A three-pole 400 A breaker is closed from the front by this half of its case. Datum: the breaker's back, under the handle's middle; x points to the load end, z to the front.

- The base's rim, 279 × 203 mm, is at z = 80. Earthed sheet lies at z = 114.5.
- Poles: y = 0 and ±63.5, chambers 53.5 mm wide.
- Arc gas at 10 bar fills each chamber from x = -87 to a hood, whose roof is at z = 84.5 and x = -62 to -49.5. It also pushes the base's outer rims outward with 26 N/mm.
- The handle's curved shield, 50 mm wide, needs a 76 mm long opening about x = 0.
- Phase barriers 2 mm thick stand in the partitions (y = ±31.75) at the line end. Their tails cross the case's joint from there to x = -53, between z = 60 and 100.
- The base is open from its rim down to the crossbar's 22 mm bushes and their 30 × 2 mm baffles (in the partitions, x = 20, z = 26), and to the load terminals (32 mm wide at x = 109 to 113, terminals' tops at z = 26). The cover closes these openings.
- The 10 mm trip bar turns between the case's halves at x = 84, z = 80. Its spring stands at x = 96, y = 0, and its button at x = 40.75, y = 33.5 to 43.
- Ten 4.2 mm screws hold the cover: at x = -34 and 115, y = ±38, and at x = -65, 25 and 115, y = ±95.25. Two 4 mm screws at x = -60 and 53, y = 0, hold the handle's escutcheon on it.
- With the case shut, tools must reach the cable screws (x = -108, 10.5 mm below and 12.5 mm above each pole's centre in y), the M10 load bolts (x = 138), and calibration screws facing the load end (z = 71, 8 mm above each pole's centre).
- 2,000 a year.

Gas pressure, arcs and live parts call for the same qualities: stiffness, heat resistance and insulation. The cover is compression moulded in glass-filled polyester, 30 mm deep from rim to top with a 5 mm roof, and ends 4.5 mm below the earthed sheet. The walls that close the base over its load terminals reach 54 mm below the rim, so the moulding is 84 mm deep in all.

A cross wall comes down onto each arc hood's roof. The gas then presses on a strip of cover only 25 mm long, where 1 × 25² / 12 over 5² / 6 gives 12.5 MPa.

Tongues 3 mm thick and 4 mm deep reach into the base's rims. They stop the outer walls from spreading, at 26 / 3 = 9 MPa in shear. Pushed at half their depth, they also bend, at 26 × 2 over 3² / 6 = 35 MPa; glass-filled polyester breaks at about 100 MPa. On the partitions, tongues part the poles only from x = -50 on. Beside the arc chambers, the phase barriers' tails in the cover's grooves keep gas out of the next pole.

The roof has a 76 × 51 mm window for the handle, six 12 mm ports over the cable screws and three 26 mm ports over the load bolts. The mould's core forms all of these.

The calibration screws lie crosswise to the mould's draw. Their 3.5 mm ports are therefore drilled afterwards, through the wall facing the load bays, so each pole can be set with the breaker shut and carrying current.

The part in CadQuery (millimetres):

```python
"""Breaker cover."""

import math
import cadquery as cq

CLEAR_48 = 5.3
PLAY = 0.2  # of pins and plates that move on cut or moulded faces
DRAFT = 1.5
DEEP_DRAFT = 0.6
SHUT_OFF = 3
RAIL_TOP = 30
BUS_TOP = 59
LUG_BORES = ((-10.5, 22), (12.5, 16.5))  # place and bore: one 500 kcmil cable, or two of 250 kcmil
PAN_T = 2.5
LINER_T = 0.5
MAIN_Z = RAIL_TOP + PAN_T + LINER_T
POLE_PITCH = 63.5
POLES, PARTITIONS, OUTER_WALLS = (-POLE_PITCH, 0, POLE_PITCH), (-POLE_PITCH / 2, POLE_PITCH / 2), (-1.5 * POLE_PITCH, 1.5 * POLE_PITCH)
CASE_X = (-126, 153)
CASE_W = 203
CASE_SPLIT = 80
CASE_H = 110
CASE_ROOF = 5
CHAMBER_X, CHAMBER_W, CROSS_WALL = (-87, 109), 53.5, 4
CASE_CORNER = 6
CHAMBER_R = 2
CASE_FILLET = 1
LINE_WAY = 38
TERMINAL_WAY = 32
WALL_SCREW_X, BOSS_SCREW_X, BOSS_SCREW_Y = (-65, 25, 115), (-34, 115), 38
CASE_SCREW_SINK = 3.5
CASE_BOSS = 12
WALL_SEAL_X, SEAL_X, SEAL_W, SEAL_H, PHASE_SLOT_L, PHASE_SLOT_W = (-118, 145), (-50, 138), 3, 4, 11, 2.4
FIN_TAIL_X = -53
FIN_TAIL_H = 40
CEILING = CASE_H - CASE_ROOF
SHIELD_WINDOW, LUG_PORT, LOAD_PORT = 76, 12, 26
BEZEL_FOOT_H = 3
BEZEL_SCREW_X = (-60, 53)
BEZEL_BOSS = 10
BEZEL_BOSS_H = 7
BEZEL_PILOT = 3.2
BEZEL_SCREW_L = 12
SHIELD_W = 50
BAR_TOP = BUS_TOP - MAIN_Z
LUG_X = -108
LOAD_BOLT_X = 138
CROSSBAR_AT = (20, 26)
BUSH_BORE, BAFFLE_D, BAFFLE_T, PLUG_END = 22, 30, 2, 33
TRIP_AT, TRIP_D, TRIP_SWING = (84, CASE_SPLIT), 10, 8
PADDLE_T = 3
TRIP_SPRING_X = 12
TRIP_PEG = 4.5
TEST_X = 40.75
TEST_Y = 43
TEST_PIN_Y = 33.5
TEST_TRAVEL = 4.5
TEST_W = 7
TEST_HEAD = 3
TEST_GUIDE = 4.6
TEST_WELL = 17
TEST_WALL = 3
CALIBRATION_Y = 8
CALIBRATION_DROP = 9
CALIBRATION_PORT = 3.5
CHUTE_X = (-84, -50)
SPLITTER_X = (-77, CHUTE_X[1])
HOOD_TOP = 84.5
HOOD_WALL_X = (-62, -58)  # the cover's wall that comes down on the hood's roof


def turned(point, angle, about=(0, 0)):
    """A point (x, z), given from a pivot, after the pivot has turned about +y."""
    c, s = math.cos(math.radians(angle)), math.sin(math.radians(angle))
    return (about[0] + point[0] * c + point[1] * s, about[1] - point[0] * s + point[1] * c)


def slope(angle):
    return math.tan(math.radians(angle))


SIDES = (-1, 1)
BOSS_SCREWS = [(x, s * BOSS_SCREW_Y) for x in BOSS_SCREW_X for s in SIDES]
CASE_SCREWS = BOSS_SCREWS + [(x, y) for x in WALL_SCREW_X for y in OUTER_WALLS]
SEALS = ((WALL_SEAL_X, OUTER_WALLS), (SEAL_X, PARTITIONS))
CALIBRATIONS = [(y + CALIBRATION_Y, -CALIBRATION_DROP) for y in POLES]


def level(z):
    return cq.Workplane("XY", origin=(0, 0, z))


def round_end(body, height, radius):
    """Round the end that lies this way from the start of the body."""
    return body.faces(">Z" if height > 0 else "<Z").edges().fillet(radius)


def discs(z, height, d, places, angle=0, radius=0):
    """Round pins that narrow by this draft angle from the level z, or widen if it is negative. The radius rounds their far ends."""
    if angle < 0:  # drawn from the wide end
        d += 2 * abs(height) * slope(-angle)
        z, height, angle = z + height, -height, -angle
    body = level(z).pushPoints(places).circle(d / 2).extrude(height, taper=angle)
    return round_end(body, height, radius) if radius else body


def blocks(z, height, xs, width, angle, ys=(0,), corner=0, radius=0):
    """Blocks from xs[0] to xs[1], one about each y, that narrow by this draft angle from the level z, or widen if it is negative. The radius rounds their far ends."""
    length = abs(xs[1] - xs[0])
    if angle < 0:  # drawn from the wide end
        growth = abs(height) * slope(-angle)
        length, width = length + 2 * growth, width + 2 * growth
        corner = corner + growth if corner else 0
        z, height, angle = z + height, -height, -angle
    outline = cq.Sketch().push([(sum(xs) / 2, y) for y in ys]).rect(length, width).reset()
    if corner:
        outline = outline.vertices().fillet(corner).reset()
    body = level(z).placeSketch(outline).extrude(height, taper=angle)
    return round_end(body, height, radius) if radius else body


def oblong(z, height, a, b, width, angle, radius=0):
    """A drafted slot along y, about the centres of its two ends."""
    body = level(z).center(a[0], (a[1] + b[1]) / 2).slot2D(abs(b[1] - a[1]) + width, width, 90).extrude(height, taper=angle)
    return round_end(body, height, radius) if radius else body


def about(x, length):
    return (x - length / 2, x + length / 2)


def bays():
    """Each pole's lug bay, chamber and load bay, along x."""
    return (CASE_X[0] - 5, CHAMBER_X[0] - CROSS_WALL), CHAMBER_X, (CHAMBER_X[1] + CROSS_WALL, CASE_X[1] + 5)


def phase_slots(z):
    """Slots in the partitions' ends, from the level z to the split, lengthen the creepage between the terminals. Those at the line end take the phase barriers, and grooves take their tails."""
    tail = FIN_TAIL_H / 2 + PLAY
    groove = blocks(CASE_SPLIT + tail, -tail, (CASE_X[0], FIN_TAIL_X + PLAY), PHASE_SLOT_W, -DEEP_DRAFT, PARTITIONS)
    return [groove, *(blocks(z, CASE_SPLIT - z, about(x, 2 * PHASE_SLOT_L), PHASE_SLOT_W, -DEEP_DRAFT, PARTITIONS) for x in CASE_X)]


def screw_bosses(z):
    """Beside the partitions, from the split to the level z, so that no screw crosses the joint between two poles."""
    return discs(CASE_SPLIT, z - CASE_SPLIT, CASE_BOSS, BOSS_SCREWS, -DEEP_DRAFT)


def cover_counterbores():
    """For the screws' heads, and for the trip button and its spring."""
    width = TEST_W + 3 * PLAY
    return [
        discs(CASE_H, -CASE_SCREW_SINK, PAN_HEADS[4.2][0] + 1, CASE_SCREWS, DRAFT),
        oblong(CASE_H, -TEST_HEAD - TEST_TRAVEL, (TEST_X, TEST_PIN_Y), (TEST_X, TEST_Y), width, DEEP_DRAFT),
        discs(CASE_H, -TEST_WELL, TEST_W + PLAY, [(TEST_X, TEST_Y)], DEEP_DRAFT),
    ]


def bearing_plug():
    """The upper half of a crossbar bearing, with a blade that runs in the baffle's groove."""
    axle_z, high = CROSSBAR_AT[1], CASE_SPLIT - PLUG_END
    rim, half = BAFFLE_D / 2 + PLAY, BAFFLE_T / 2 + 2 * PLAY
    flare = half + rim * slope(SHUT_OFF)
    width = POLE_PITCH - CHAMBER_W - 2 * high * slope(DEEP_DRAFT) - 2 * PLAY
    plug = blocks(PLUG_END, high, about(0, BUSH_BORE), width, -DEEP_DRAFT, corner=CASE_FILLET)
    plug = plug.union(blocks(PLUG_END, high, about(0, BAFFLE_D + PLAY), BAFFLE_T + 3 * PLAY, -DEEP_DRAFT))
    bore = cq.Workplane("XZ").center(0, axle_z).circle((BUSH_BORE + PLAY) / 2).extrude(CHAMBER_W, both=True)
    baffle = (
        level(axle_z)
        .polyline([(0, -flare), (rim, -half), (rim, half), (0, flare)])
        .close()
        .revolve(360, (0, 0, 0), (0, 1, 0))
    )
    return plug.cut(bore).cut(baffle)


PAN_HEADS = {4.2: (8, 3.5), 4.8: (9.1, 4), 5.5: (10.4, 4.6), 6: (12, 4.6)}

bezel_screws = [(x, 0) for x in BEZEL_SCREW_X]
peg_end = turned((TRIP_SPRING_X + TRIP_PEG / 2, PADDLE_T / 2), -TRIP_SWING, TRIP_AT)[1]
lug_bay, (rear, front), load_bay = bays()
axle_x, guide_end = CROSSBAR_AT[0], TEST_WELL + 2 * TEST_WALL

cover = blocks(CASE_SPLIT, CASE_H - CASE_SPLIT, CASE_X, CASE_W, DEEP_DRAFT, corner=CASE_CORNER, radius=CASE_FILLET)
for xs in (lug_bay, (rear, HOOD_WALL_X[0]), (HOOD_WALL_X[1], front), load_bay):
    cover = cover.cut(blocks(CASE_SPLIT, CEILING - CASE_SPLIT, xs, CHAMBER_W, DEEP_DRAFT, POLES, CHAMBER_R, CASE_FILLET))
cover = cover.cut(blocks(CASE_SPLIT, HOOD_TOP + PLAY - CASE_SPLIT, CHUTE_X, CHAMBER_W, DEEP_DRAFT, POLES))
cover = cover.cut(
    blocks(CASE_SPLIT, CEILING - CASE_SPLIT - CASE_ROOF, (CASE_X[0], SPLITTER_X[0]), LINE_WAY, DEEP_DRAFT, POLES, radius=CHAMBER_R)
)  # arc vents
for slot in phase_slots(CEILING):
    cover = cover.cut(slot)
cover = cover.union(screw_bosses(CEILING))

# Tongues hold the base's outer walls, and part the poles past the arc hoods; plugs and walls close the base over the crossbar's bushes, their baffles and the load terminals
for xs, walls in SEALS:
    cover = cover.union(blocks(CASE_SPLIT, -SEAL_H, xs, SEAL_W, DRAFT, walls, corner=1))
plug = bearing_plug()
for y in PARTITIONS:
    cover = cover.union(plug.translate((axle_x, y, 0)))
cover = cover.union(
    blocks(CASE_SPLIT, BAR_TOP + 2 * PLAY - CASE_SPLIT, (CHAMBER_X[1], CHAMBER_X[1] + CROSS_WALL), TERMINAL_WAY - 2 * PLAY, DEEP_DRAFT, POLES)
)
cover = cover.cut(cq.Workplane("XZ").center(*TRIP_AT).circle((TRIP_D + PLAY) / 2).extrude(POLE_PITCH, both=True))
cover = cover.cut(blocks(CASE_SPLIT, -SEAL_H, about(TRIP_AT[0], TRIP_D + PLAY), 2 * POLE_PITCH, -DRAFT))
cover = cover.union(
    discs(peg_end, CEILING - peg_end, TRIP_PEG, [(TRIP_AT[0] + TRIP_SPRING_X, 0)], -DEEP_DRAFT)
)  # spring guide and trip bar stop
cover = cover.union(discs(CEILING, -BEZEL_BOSS_H, BEZEL_BOSS, bezel_screws, DRAFT, CASE_FILLET))
cover = cover.cut(discs(CASE_H, BEZEL_FOOT_H - BEZEL_SCREW_L - 1, BEZEL_PILOT, bezel_screws))
cover = cover.union(
    oblong(CEILING, CASE_ROOF - guide_end, (TEST_X, TEST_Y - TEST_W), (TEST_X, TEST_Y), TEST_W + 2 * TEST_WALL + 1, DRAFT, CASE_FILLET)
)
cover = cover.cut(discs(CASE_H, -guide_end, TEST_GUIDE, [(TEST_X, TEST_Y)]))

# Window for the handle, and ports over the terminals' screws
cover = cover.cut(blocks(CEILING, CASE_ROOF, about(0, SHIELD_WINDOW), SHIELD_W + 4 * PLAY, DRAFT, corner=CHAMBER_R))
cover = cover.cut(discs(CEILING, CASE_ROOF, LUG_PORT, [(LUG_X, y + bore_y) for y in POLES for bore_y, _ in LUG_BORES], DRAFT))
cover = cover.cut(discs(CEILING, CASE_ROOF, LOAD_PORT, [(LOAD_BOLT_X, y) for y in POLES], DRAFT))
cover = cover.cut(discs(CASE_SPLIT - SEAL_H, CASE_H - CASE_SPLIT + SEAL_H, CLEAR_48, CASE_SCREWS, DEEP_DRAFT))
for counterbore in cover_counterbores():
    cover = cover.cut(counterbore)

# the key reaches the calibration screws through the load bays, with the breaker shut and under current
cover = cover.cut(
    cq.Workplane("YZ", origin=(front, 0, 0))
    .pushPoints([(y, TRIP_AT[1] + z) for y, z in CALIBRATIONS])
    .circle(CALIBRATION_PORT / 2)
    .extrude(CROSS_WALL)
)

result = cover
```
